Each end of a robot's cabinet is closed by a curved skin of 1.5 mm steel sheet. The skin needs an inward edge at its top and its bottom, by which it is held to the frame. One design should serve all four places; that makes 400 a year.

Measured from the cabinet's middle:
- The skin's inner face follows an outline of 838 × 537 mm, with corners of radius 128.5 and ends bowed to 798.5. The skin starts 275.7 mm along.
- Fixings stand at 353.5 along and 217.8 to either side. At the top, M4 screws clamp the edge between the deck and a frame ring, which reaches 34 mm in from the deck's edge. At the bottom, the edge is guided by 5 mm shoulders and must be free to float, as the skin's height varies.
- The edge also keeps the thin skin to its curve.

Folding an edge along a curve would need a press tool, so the inward edge is a separate flat strip. It is laser-cut from 1.5 mm DC01, the skin's own thickness, and stitch-welded inside it.

The outer edge follows the skin's inner face and so serves as the template that holds its curve during welding. The strip reaches 32 mm in from the deck's edge, which keeps it on the frame ring. It starts 2 mm behind the skin's end, so that it can't foul the neighbouring panel at the seam.

Two 6 mm holes suit both uses. At the top they give the M4 screws room to take up errors of the weld. At the bottom they leave the 5 mm shoulders half a millimetre all round, so the skin can settle.

The model, in CadQuery:

```python
"""Wrap flange."""

from math import asin, cos, degrees, radians, sin
import cadquery as cq


class Outline:
    """A plan with straight sides, round corners and bowed ends."""

    def __init__(self, length, width, corner_r, bow_r):
        self.length, self.width, self.corner_r, self.bow_r = length, width, corner_r, bow_r
        self.corner_y, self.bow_x = width / 2 - corner_r, length / 2 - bow_r
        self.bow_angle = degrees(asin(self.corner_y / (bow_r - corner_r)))
        self.corner_x = self.bow_x + (bow_r - corner_r) * cos(radians(self.bow_angle))


BASE_W = 540
CABINET = Outline(841, BASE_W, 130, 800)
SKIN_T = 1.5
SKIN_FLANGE = 32
SKIN_SCREW_INSET = 20
SKIN_HOLE = 6


def corner_point(of, r, angle):
    return (of.corner_x + r * cos(radians(angle)), of.corner_y + r * sin(radians(angle)))


def plan(inset, of=CABINET):
    """The right-hand end of the cabinet's outline, so far inside."""
    side, r = of.width / 2 - inset, of.corner_r - inset
    x, y = corner_point(of, r, of.bow_angle)
    mid_x, mid_y = corner_point(of, r, (90 + of.bow_angle) / 2)
    return (
        cq.Workplane("XY")
        .moveTo(of.corner_x, -side)
        .threePointArc((mid_x, -mid_y), (x, -y))
        .threePointArc((of.length / 2 - inset, 0), (x, y))
        .threePointArc((mid_x, mid_y), (of.corner_x, side))
        .close()
    )


def skin_screws():
    """Where the skin's lower flange is screwed to the frame at its round end."""
    x, y = corner_point(CABINET, CABINET.corner_r - SKIN_SCREW_INSET, 45)
    return [(x, -y), (x, y)]


end = cq.Workplane("XY", origin=(CABINET.corner_x + 2, 0, 0)).box(
    CABINET.length, BASE_W, SKIN_T, centered=(False, True, False)
)
screw_holes = cq.Workplane("XY").pushPoints(skin_screws()).circle(SKIN_HOLE / 2).extrude(SKIN_T)

result = (
    plan(SKIN_T)
    .extrude(SKIN_T)
    .cut(plan(SKIN_FLANGE).extrude(SKIN_T))
    .intersect(end)
    .cut(screw_holes)
)
```
